- Part of a slip clutch in a rolling camera head: it couples a gear to a fixed spindle and lets go when the head is knocked.
- Datum: the spindle's shoulder, 22.2 mm in diameter. Beyond it the seat is 20.03 mm, and from 7.7 mm on 20 mm.
- Gear: brass, 5 mm wide, from 0.3 before the datum to 4.7 past it; root diameter 38.8. Its bore will be cut to match this part.
- A disc spring on the shoulder's side presses the gear away from the shoulder with 118 N.
- Slip wanted at 1.35 N·m, greased, friction about 0.16; the gear must not jam.
- Two ball bearings, 20 mm bore, follow from 7.7 mm on. A nut clamps their inner rings, 23.8 mm across, towards the shoulder.
- A turning hub with a 28 mm bore surrounds the space from 5.7 mm on.
- 60 a year.

The clutch needs 1.35 N·m from only 118 N. A flat face at this radius would give about 0.23 N·m; a taper of 10° a side multiplies that by 1 / sin 10° = 5.8. With a mean radius of 12.1 mm it comes to 0.16 x 118 x 0.0121 x 5.8 = 1.3 N·m. The spring rubs on the spindle too, at a radius of about 11.7 mm, and adds 0.16 x 118 x 0.0117 = 0.2 N·m. As drawn, the clutch therefore slips at about 1.5 N·m, 0.2 above the 1.35 wanted. Before the part is made, the taper must change to 12° a side, 23.0 mm at the shoulder: that gives 1.1 + 0.2 = 1.3 N·m. The friction angle is 9.1°, below both the 10° drawn and the 12° needed, so the gear does not wedge.

As drawn, the taper grows from 23.3 mm at the shoulder to 25 at 4.7 mm, and the spring pushes the gear up it.

Beyond that a 23.5 mm neck runs to 7.7 mm. It spaces the bearings and touches only their inner rings, and it clears the turning hub by 2.2 mm. The nut's clamping force goes straight through the ring to the shoulder.

Taper and bore are turned in one chucking from 303 stainless, so the gear runs true. The 20 mm bore is a press fit on the spindle.

The part in CadQuery (millimetres):

```python
"""Roll cone. Pressed on the spindle as far as its shoulder, which sets the disc spring; the bearings' inner rings stand on it. The shoulder is at z = 10.3."""

from math import radians, tan
import cadquery as cq

CLUTCH_ANGLE = 10
GEAR_AT = 10
GEAR_WIDE = 5
ROLL_BEARINGS = 18
ROLL_CONE = 25
ROLL_CONE_AT = GEAR_AT + 0.3


def cone_end(d, long):
    """The small end of a clutch's cone."""
    return d - 2 * long * tan(radians(CLUTCH_ANGLE))


top = GEAR_AT + GEAR_WIDE
cone = (
    cq.Workplane("XZ")
    .polyline([
        (20 / 2, ROLL_CONE_AT),
        (cone_end(ROLL_CONE, top - ROLL_CONE_AT) / 2, ROLL_CONE_AT),
        (ROLL_CONE / 2, top),
        (23.5 / 2, top),
        (23.5 / 2, ROLL_BEARINGS),
        (20 / 2, ROLL_BEARINGS),
    ])
    .close()
    .revolve(360, (0, 0, 0), (0, 1, 0))
)
cone = cone.faces(">Z").edges().chamfer(0.3)
cone = cone.faces("<Z").edges(cq.selectors.RadiusNthSelector(0)).chamfer(0.3)

result = cone
```
